- The frame of a 525 g racing quadcopter; everything is fixed to it. 300 a year, flown outdoors and crashed.
- Datum: centre of the top face, y to the rear.
- Four motors, 112.5 from the centre on the 45° diagonals. Each has four M3 threads, 5 deep: one pair 16 apart, at 45° left of the outward line, the other 19 apart, square to it. A shaft end with a 7 mm clip reaches 1.9 below the top face.
- Housing on top, at its foot: y -47.5 to 52.1, up to 53 wide; M3 screws at (0, -39), (0, 43), (±20.2, -6).
- Circuit boards: M3 on a 30.5 square centred at y -14.
- A 160 g battery hangs below on a strap 15 x 1.2, crossing at y 2.
- Load: 150 N up or down at any motor axis, without permanent bend; thrust is 8 N.
- Mass: 125 g at most.

Landing on one corner decides this part, so I want strength and stiffness for little mass. Aluminium 7075-T6 yields at about 480 MPa and mills well.

One 4 mm X needs no joints. Each arm is 21.2 mm wide and flares towards the motor. A pocket 3 mm deep widens outward from 8 to 24 mm, so its side rails are thickest where the bending moment is greatest. It saves about 10 g an arm; I estimate the plate at 115 g. The worst section, 56 mm out, sees 150 x 56.5 / 22 = 385 MPa. Pocket corners of 3.5 mm radius let a 6 mm cutter run round.

A 23 mm radius eases the side crooks between the arms, and round decks fill the front and rear ones to carry the housing's ends. Motor screws sit in counterbores 2 mm deep, so the underside stays flush. An 8 mm hole clears each shaft's clip. Two 3 x 19 mm slots take the strap. The plate is anodised.

The part in build123d (millimetres):

```python
"""Plate. z = 0 is its underside; the brief's datum, the top face, is at z = 4."""

import functools
import math
from build123d import *

DIAGONAL = 225
MOTOR_AT = DIAGONAL / 2
ARM_ANGLES = (225, 315, 45, 135)  # front right, front left, rear left, rear right
PLATE_T = 4
ARM_ROOT_HALF, ARM_FLARE_FROM = 10.6, 56
ARM_WIDE_HALF, ARM_FLARE_TO = 15.2, 106
ARM_POINT, ARM_TIP_R = 138.5, 10
PLATE_NOSE, PLATE_NOSE_R = -48.6, 33.5
PLATE_TAIL, PLATE_TAIL_R = 55, 21.5
CROOK_R, SHOULDER_R, PLATE_CHAMFER = 23, 5, 0.3
M3_CLEAR = 3.2
MOTOR_HOLES = (16, 19)  # 22xx motor cross, M3
CLIP_RELIEF, HEAD_RECESS_D, HEAD_RECESS_H = 8, 6.2, 2
POCKET_ENDS, POCKET_SKIN, POCKET_R = ((24, 4), (100, 12)), 1, 3.5  # under each arm: along it, half width; the rails thin out with the moment
STACK_Y, STACK_PITCH = -14, 30.5  # flight controller pattern, M3
POD_SCREW_REAR = 43
POD_SCREW_FRONT = -39
POD_SCREW_SIDE = (20.2, -6)
STRAP_Y = 2
STRAP_SLOT_X, STRAP_SLOT_W, STRAP_SLOT_L = 7.5, 3, 19
ARMS = [Rot(0, 0, angle) for angle in ARM_ANGLES]
MOTOR_SCREWS = [(way * span / 2 * math.cos(math.radians(a)), way * span / 2 * math.sin(math.radians(a)))
                for span, a in zip(MOTOR_HOLES, (45, -45)) for way in (1, -1)]
STACK_HOLES = [(i * STACK_PITCH / 2, j * STACK_PITCH / 2) for i in (-1, 1) for j in (-1, 1)]
STACK_POSTS = [(x, y + STACK_Y) for x, y in STACK_HOLES]
END_SCREWS = [(0, POD_SCREW_FRONT), (0, POD_SCREW_REAR)]
STRAP_SLOTS = [(side * STRAP_SLOT_X, STRAP_Y) for side in (-1, 1)]
SIDE_SCREWS = [(side * POD_SCREW_SIDE[0], POD_SCREW_SIDE[1]) for side in (-1, 1)]
HEAD_DOWN = Rot(180, 0, 0)


@functools.cache
def arm_outline():
    with BuildSketch() as arm:
        with BuildLine():
            edge = Polyline((0, 0), (0, ARM_ROOT_HALF), (ARM_FLARE_FROM, ARM_ROOT_HALF), (ARM_FLARE_TO, ARM_WIDE_HALF))
            TangentArc(edge @ 1, (ARM_POINT, 0), tangent=edge % 1)
            mirror(about=Plane.XZ)
        make_face()
        fillet(arm.vertices().sort_by(Axis.X)[-1], ARM_TIP_R)
    return arm.sketch


def plate_outline():
    with BuildSketch() as outline:
        with Locations(*ARMS):
            add(arm_outline())
        fillet([v for v in outline.vertices() if abs(v.Y) < 0.1], CROOK_R)
        # round decks under the pod's nose and tail fill the front and rear crooks
        for end, radius in ((PLATE_NOSE, PLATE_NOSE_R), (PLATE_TAIL, PLATE_TAIL_R)):
            with BuildSketch(mode=Mode.PRIVATE) as deck:
                with Locations((0, end - math.copysign(radius, end))):
                    Circle(radius)
                Polygon((0, 0), (2 * end, 2 * end), (-2 * end, 2 * end), align=None, mode=Mode.INTERSECT)
            add(deck.sketch)
        fillet([v for v in outline.vertices() if 10 < abs(v.X) < 30 and 30 < abs(v.Y) < 50], SHOULDER_R)
    return outline.sketch


def arm_pocket():
    with BuildSketch() as pocket:
        Polygon(*[(x, -y) for x, y in POCKET_ENDS], *POCKET_ENDS[::-1], align=None)
        fillet(pocket.vertices(), POCKET_R)
    return pocket.sketch


with BuildPart() as plate:
    with BuildSketch():
        add(plate_outline())
        with Locations(*STRAP_SLOTS):
            SlotOverall(STRAP_SLOT_L, STRAP_SLOT_W, rotation=90, mode=Mode.SUBTRACT)
    extrude(amount=PLATE_T, dir=(0, 0, 1))
    chamfer(plate.faces().filter_by(Plane.XY).edges(), PLATE_CHAMFER)
    with BuildSketch():
        with Locations(*ARMS):
            add(arm_pocket())
    extrude(amount=PLATE_T - POCKET_SKIN, dir=(0, 0, 1), mode=Mode.SUBTRACT)
    with Locations(*[arm * Pos(MOTOR_AT, 0) * HEAD_DOWN for arm in ARMS]):
        Hole(CLIP_RELIEF / 2)
        with Locations(*[(x, -y) for x, y in MOTOR_SCREWS]):
            CounterBoreHole(M3_CLEAR / 2, HEAD_RECESS_D / 2, HEAD_RECESS_H)
    with Locations(*STACK_POSTS, *END_SCREWS, *SIDE_SCREWS):
        Hole(M3_CLEAR / 2)

result = plate.part
```
